A four-pole 700 A circuit breaker, built 10,000 times a year, needs a touch-safe front cover for its three right-hand poles; it sees no arc but must not feed a fire. From the middle of the case's front deck it may reach 70 mm left, 140 mm right and 124 mm up and down, and M6 inserts stand 52.5 mm left and 122.5 mm right, ending 3.5 mm proud of the deck at 105 mm up and 12.5 mm proud at 58 mm down. It goes on over a handle blade 40 mm wide, which swings 22° down and 20° up about an axis 35 mm right, 10 mm down and 49 mm behind the deck, with a shield of 74 mm radius and 54 mm width that reaches 56° up and 58° down from the blade, and it holds down a trip panel, whose 199.5 x 29.5 mm face, centred 35 mm right and 98 mm down and notched 16.5 mm wide and 3 mm high in the middle of its lower edge, stays visible above ledges 13.4 mm proud.

The cover has to close round a moving handle and clamp the trip panel. I mould it as one shell in flame-retardant PC-ABS with 2.5 mm walls and 0.5° of draft, parted at the rim.

The handle's opening is about 41 x 82 mm, which leaves 0.6 mm beside the blade. Curved cheeks flank it, 74.5 mm in radius inside, so they clear the shield by 0.5 mm and overlap it by about 6.5 mm on each side. At the opening's upper and lower ends a straight slit of about 0.7 mm remains between cover and shield, far too narrow for a finger. Two arched rails stand outside the cheeks.

The trip panel shows through a 200 x 30 mm window, with a 16 x 3 mm tab that enters the panel's notch. The cover's inner face lies 0.1 mm above the panel's ledges, so the panel needs no screws of its own.

The four screws sit in wells 15 mm wide and 6 mm deep, which sink their 4.6 mm heads. Each well has a 2.5 mm floor that rests on an insert. Shallow grooves outline the rating panel. The groove round the knock-out above the handle is 2 mm deep and leaves 0.5 mm of wall to break through; a shallow one of 0.8 mm would leave 1.7 mm, too much to break out.

The part in build123d (millimetres):

```python
"""Main cover. x points right and y up from the middle of the case, z forward from its back; the deck is at z = 104."""

from build123d import *

PITCH, HALF_H = 70, 210
POLES = [PITCH * (k - 1.5) for k in range(4)]
MECH_X = POLES[2]
SIDES = (-1, 1)
DRAFT = 0.5
SKIN = 2.5
DECK = 104
FACE, FIELD, PANEL, RAIL_TOP = 116, 120, 125, 134
COVER_END = 124
MAIN_X, MAIN_PANEL = (-69.7, 139.7), (-65, 135)
FIELD_END, PANEL_U, TRIP_U = 74, (-83, 70), (-113, -83)
WELL_D, WELL_DEPTH = 15, 6
MAIN_SCREWS = [(MECH_X + s * 87.5, u, d - WELL_DEPTH) for s in SIDES for u, d in ((105, FACE), (-58, PANEL))]
RAIL_IN, RAIL_OUT, RAIL_LENGTH, CHEEK_R = 33, 47, 56, 77
WINDOW_X, WINDOW_U = 20.5, 41
YOKE = Vector(-10, 55)
CUT = Mode.SUBTRACT


def span(size, inset=0):
    low, high = sorted(size) if isinstance(size, tuple) else (-size, size)
    return low + inset, high - inset


def about(middle, half):
    return middle - half, middle + half


def patch(xs, ys, mode=Mode.ADD, at=(0,)):
    (x0, x1), (y0, y1) = span(xs), span(ys)
    with Locations(*[(x + x0, y0) for x in at]):
        Rectangle(x1 - x0, y1 - y0, align=Align.MIN, mode=mode)


def discs(diameter, points, mode=Mode.ADD):
    with Locations(*points):
        Circle(diameter / 2, mode=mode)


def outline(*corners, r=0):
    with BuildSketch(mode=Mode.PRIVATE) as shape:
        Polygon(*map(Vector, corners), align=None)
        if r:
            fillet(shape.vertices(), r)
    add(shape.sketch)


def block(xs, us, d0, d1, mode=Mode.ADD, at=(0,)):
    with BuildSketch(mode=Mode.PRIVATE) as plan:
        patch(xs, us, at=at)
    drafted(plan, d0, d1, mode)


def boss(diameter, points, d0, d1, mode=Mode.ADD):
    with BuildSketch(mode=Mode.PRIVATE) as plan:
        discs(diameter, points)
    drafted(plan, d0, d1, mode)


def drafted(plan, d0, d1, mode=Mode.ADD, plane=Plane.XY, draft=DRAFT):
    """Pads or pockets that narrow by the draft from d0 to d1."""
    pads = [Solid.extrude_taper(face, (0, 0, abs(d1 - d0)), draft) for face in plan.sketch.faces()]
    add([plane.offset(d0) * (pad if d1 > d0 else pad.mirror(Plane.XY)) for pad in pads], mode=mode)


def bore(diameter, points, d0, d1, plane=Plane.XY, mode=CUT):
    with BuildSketch(plane.offset(d0), mode=Mode.PRIVATE) as plan:
        discs(diameter, points)
    extrude(plan.sketch, d1 - d0, mode=mode)


def ridge(section, xs, d0, d1, mode=Mode.ADD):
    """A side section run across xs, with drafted ends."""
    with BuildPart(mode=Mode.PRIVATE) as run:
        extrude(section.sketch, HALF_H, both=True)
        block(xs, 2 * HALF_H, d0, d1, Mode.INTERSECT)
    add(run.part, mode=mode)


def front_form(xs, panel, inset=0):
    """The outside of a front cover or, inset by its wall, the room under it."""
    i, (low, high) = inset, about(YOKE.X, RAIL_LENGTH)
    with BuildPart() as form:
        block(span(xs, i), COVER_END - 0.4 - i, DECK, FACE - i)
        block(span(xs, i), span((0.4 - COVER_END, FIELD_END), i), DECK, FIELD - i)
        with BuildSketch(Plane.YZ, mode=Mode.PRIVATE) as crown:
            outline((PANEL_U[0], FACE - i), (PANEL_U[1], FACE - i), (PANEL_U[1], FIELD - i), (high, PANEL - i), (low, PANEL - i), (PANEL_U[0], FIELD - i))
        ridge(crown, span(panel, i), FACE - i, RAIL_TOP)
        if xs == MAIN_X:  # handle surround: two arched rails with a sunk drum between them
            with BuildSketch(Plane.YZ, mode=Mode.PRIVATE) as arch:
                with BuildLine():
                    ThreePointArc((high, PANEL - i), (YOKE.X, RAIL_TOP - i), (low, PANEL - i))
                    Line((low, PANEL - i), (high, PANEL - i))
                make_face()
            ridge(arch, about(MECH_X, RAIL_OUT - i), FIELD, RAIL_TOP + 1)
            with BuildSketch(Plane.YZ, mode=Mode.PRIVATE) as dish:
                outline((low, RAIL_TOP + 1), (low, PANEL - i), (low + 13, FIELD - i), (high - 13, FIELD - i), (high, PANEL - i), (high, RAIL_TOP + 1))
                discs(2 * (CHEEK_R - i), [YOKE], CUT)
            ridge(dish, about(MECH_X, RAIL_IN + i), RAIL_TOP + 1, FACE, CUT)
    return form.part


def screw_wells(screws, mode=CUT):
    for x, u, d in screws:
        boss(WELL_D, [(x, u)], d + WELL_DEPTH, d, mode)


def front_cover(xs, panel, screws):
    form, room = front_form(xs, panel), front_form(xs, panel, SKIN)
    with BuildPart() as cover:
        add(form)
        rims = [cover.faces().filter_by(Plane.XY).filter_by_position(Axis.Z, d - 0.1, d + 0.1).sort_by(SortBy.AREA)[-1].outer_wire() for d in (FACE, FIELD)]
        chamfer(rims[0].edges().sort_by(Axis.Y)[1:] + rims[1].edges(), 0.8)
        add(room, mode=CUT)
        for x, u, d in screws:
            boss(WELL_D + 6, [(x, u)], d + WELL_DEPTH - 1.5, d - SKIN)
            bore(7, [(x, u)], d - SKIN, d)
        screw_wells(screws)
        with BuildSketch(Plane.XY.offset(FIELD)):  # the line round the rating panel
            patch(span(panel, -1.2), (PANEL_U[0], PANEL_U[1] + 1.2))
            patch(panel, PANEL_U, CUT)
            patch(span(xs, -1), (PANEL_U[0] - 1, PANEL_U[0]))
        extrude(amount=-0.7, mode=CUT)
    return cover.part


def trip_window(inset=0):
    patch(span(MAIN_PANEL, inset), span(TRIP_U, inset))
    patch(about(MECH_X, 8 + inset), about(TRIP_U[0], 3 + inset), CUT)


shell = front_cover(MAIN_X, MAIN_PANEL, MAIN_SCREWS)
with BuildPart() as cover:
    add(shell)
    block(about(MECH_X, WINDOW_X + 0.1), about(YOKE.X, WINDOW_U), RAIL_TOP, FACE, CUT)
    with BuildSketch(Plane.XY.offset(FIELD)):
        trip_window()
    extrude(amount=-SKIN, mode=CUT)
    with BuildSketch(Plane.XY.offset(FACE)):  # knock-out for a handle lock
        with Locations((MECH_X, FIELD_END + 7)):
            Rectangle(22, 10)
            Rectangle(20, 8, mode=CUT)
    extrude(amount=0.5 - SKIN, mode=CUT)  # leaves 0.5 of the wall to break through

result = cover.part
```
